Link two drives in a robot's shoulder. The first turns the yoke, and the yoke holds the second. Peak torque is 75 N m at each.

Datum is the centre of the first drive's output face, looking outward along its axis. The output has a 35 mm round nose, 3.5 mm high, six M4 threads and three 2.5 mm dowels on a 25 mm circle, the dowels standing 3 mm proud, and a 13 mm cable hole. One dowel is at the top and one 60 degrees to each side; the threads are 60 degrees apart, the first 30 degrees from the top. The output bearing's inner ring lies round the foot of the nose, and the yoke must clamp it. The fixed flange round that has a 52 mm hole and ends 0.5 mm short of the output face.

The second drive is a round case, 80 mm across. Its axis runs fore and aft, 52.5 mm out and 16.5 mm down. A strap holds it from the outboard side with six M3 x 12 screws, 44.5 mm above and below that axis, in rows 11 mm apart. A 3 mm dowel at the case's innermost point sets its angle. It lies 12.5 mm ahead of the strap's middle, on the right arm as on the left.

300 a year. I'd like one piece for both arms.

The yoke is a saddle for the second drive on a short foot for the first, milled from one block of 7075 and anodised.

The saddle is half an 80 mm bore, 34 mm wide, and stops 0.5 mm short of the drive's axis so that the strap can draw tight. Six M3 at 2 kN each hold 2 x 0.15 x 12,000 x 0.04 = 144 N m, nearly twice the peak. The dowel only has to set the angle. There are two dowel holes, one ahead and one behind, so the same piece turned half round fits the other arm.

The foot is 12.5 mm thick where the bore comes nearest. The M4 heads bear on 6 mm and end 2.5 mm short of the drive. They are reached through the empty saddle, so the yoke is screwed on first. The front and rear head pockets run out through the saddle's sides at their full 8.2 mm width. Closed pockets would leave only 17 - 12.5 - 4.1 = 0.4 mm of wall there, a sliver that can tear in milling and has a sharp edge under the cable.

The cable comes up the 13 mm hole and leaves sideways through a 5.8 mm slot under the drive.

The part in CadQuery (millimetres):

```python
"""Shoulder yoke, as on the left arm: x forward, y outward along the first drive's axis, z up. That drive's output face is at y = 4."""

import math
import cadquery as cq

LEAD_IN, DRILL_POINT = 0.4, 0.3
GEAR_PRESS = 0.02
SEAT_PLAY = 0.1
REAMED_PLAY = 0.02
INNER_RING_PROUD = 0.04
KEY_PROUD = 2.5
SLIT = 1
SHOULDER_FACE = 0.5

# the drives
DRIVE_D, NOSE, BEARING_BORE = 80, 3.5, 35
HUB_D, HUB_CIRCLE, MOUTH = 42, 25, 13
DOWEL_D, DOWEL_PROUD = 2.5, 3
KEY_D, KEY_LENGTH, KEY_X = 3, 8, 12.5
SCREW_HOLE, COUNTERBORE = 4.5, 8.2

# the roll drive's clamp
OUTSIDE, WIDTH, SPAN, ROW = 91, 34, 44.5, 11
EAR = (11, 48.6)


def polar(r, angle, about=(0, 0)):
    return (about[0] + r * math.cos(math.radians(angle)), about[1] + r * math.sin(math.radians(angle)))


def across(y):
    """A workplane at y, with x and z as its axes; a negative extrusion goes outward, along +y."""
    return cq.Workplane("XZ", origin=(0, y, 0))


face, centre, w, hub = SHOULDER_FACE + NOSE, (56.5, -16.5), WIDTH / 2, HUB_D / 2
clamp_plane = cq.Plane(origin=(-w, *centre), xDir=(0, 1, 0), normal=(1, 0, 0))

# Half a disc on the inner side, with two ears
saddle = (
    cq.Workplane(clamp_plane).circle(OUTSIDE / 2).extrude(WIDTH)
    .union(cq.Workplane(clamp_plane).rect(2 * EAR[0], 2 * EAR[1]).extrude(WIDTH))
    .edges(cq.selectors.BoxSelector(
        (-1, centre[0] - EAR[0] - 0.1, centre[1] - 46),
        (1, centre[0] - EAR[0] + 0.1, centre[1] + 46),
    ))
    .fillet(4.2)
    .intersect(cq.Workplane(clamp_plane).center(-(99 + SLIT / 2) / 2, 0).rect(99 - SLIT / 2, 198).extrude(WIDTH))
)

web = (
    cq.Workplane("YZ", origin=(-w, 0, 0))
    .polyline([
        (face, -hub),
        polar(OUTSIDE / 2, 215, centre),
        centre,
        (centre[0] - EAR[0], centre[1] + EAR[1]),
        (face, hub + 1),
    ])
    .close()
    .extrude(WIDTH)
)

yoke = (
    saddle.union(web)
    .union(across(face).circle(hub).extrude(-6))
    .cut(cq.Workplane("YZ", origin=(-hub, *centre)).circle(DRIVE_D / 2).extrude(HUB_D))
)

# The rim that takes the output's pilot and clamps its bearing, and the reamed dowel holes
pilot, rim = (BEARING_BORE + SEAT_PLAY) / 2, SHOULDER_FACE - INNER_RING_PROUD
yoke = yoke.union(
    cq.Workplane("XY")
    .polyline([(pilot + LEAD_IN, rim), (hub, rim), (hub, face), (pilot, face), (pilot, rim + LEAD_IN)])
    .close()
    .revolve(360, (0, 0), (0, 1))
)
dowels = [polar(HUB_CIRCLE / 2, a) for a in (30, 90, 150)]
yoke = (
    yoke
    .cut(across(face).pushPoints(dowels).circle((DOWEL_D + REAMED_PLAY) / 2).extrude(-(DOWEL_PROUD + 0.5)))
    .cut(across(face).pushPoints(dowels).circle(2.3 / 2).extrude(-(DOWEL_PROUD + 1.5)))
)

# Six screws into the output, with deep head pockets
yoke = (
    yoke
    .cut(across(face - 0.5).polarArray(HUB_CIRCLE / 2, 0, 360, 6).circle(SCREW_HOLE / 2).extrude(-6.5))
    .cut(across(face + 6).polarArray(HUB_CIRCLE / 2, 0, 360, 6).circle(COUNTERBORE / 2).extrude(-36))
)
pocket = hub + 1 - HUB_CIRCLE / 2
for s in (1, -1):  # the front and rear head pockets run out through the sides, or a sliver of wall would stay
    yoke = yoke.cut(
        across(face + 6)
        .center(s * (HUB_CIRCLE / 2 + pocket / 2), 0)
        .rect(pocket, COUNTERBORE)
        .extrude(-(centre[0] - face - 6))
    )

# The threads of the clamp screws, with the tap drill's run-out
ears = cq.Workplane("XZ", origin=(0, *centre)).rarray(ROW, 2 * SPAN, 3, 2)
yoke = yoke.cut(ears.circle(3 / 2).extrude(7.25, combine=False))
yoke = yoke.cut(ears.circle(2.5 / 2).extrude(8.25, combine=False))

# A dowel in the saddle sets a strapped drive's place and angle
key, drill, depth = (KEY_D - GEAR_PRESS) / 2, 2.8 / 2, KEY_LENGTH - KEY_PROUD + 1
for x in (KEY_X, -KEY_X):  # one for each arm
    yoke = yoke.cut(
        cq.Workplane("XY", origin=(x, centre[0] - DRIVE_D / 2 + 1, centre[1]))
        .polyline([
            (0, 0),
            (key, 0),
            (key, -depth),
            (drill, -depth),
            (drill, -depth - 1),
            (0, -depth - 1 - DRILL_POINT * 2 * drill),
        ])
        .close()
        .revolve(360, (0, 0), (0, 1))
    )

yoke = yoke.cut(across(face).circle(MOUTH / 2).extrude(-(centre[0] - face)))
yoke = yoke.cut(
    cq.Workplane("YZ", origin=(-hub, 0, 0))
    .center((face + 13 + centre[0]) / 2, 0)
    .slot2D(centre[0] - face - 13 + 2 * 2.9, 2 * 2.9)
    .extrude(HUB_D)
)  # cable way

result = yoke
```
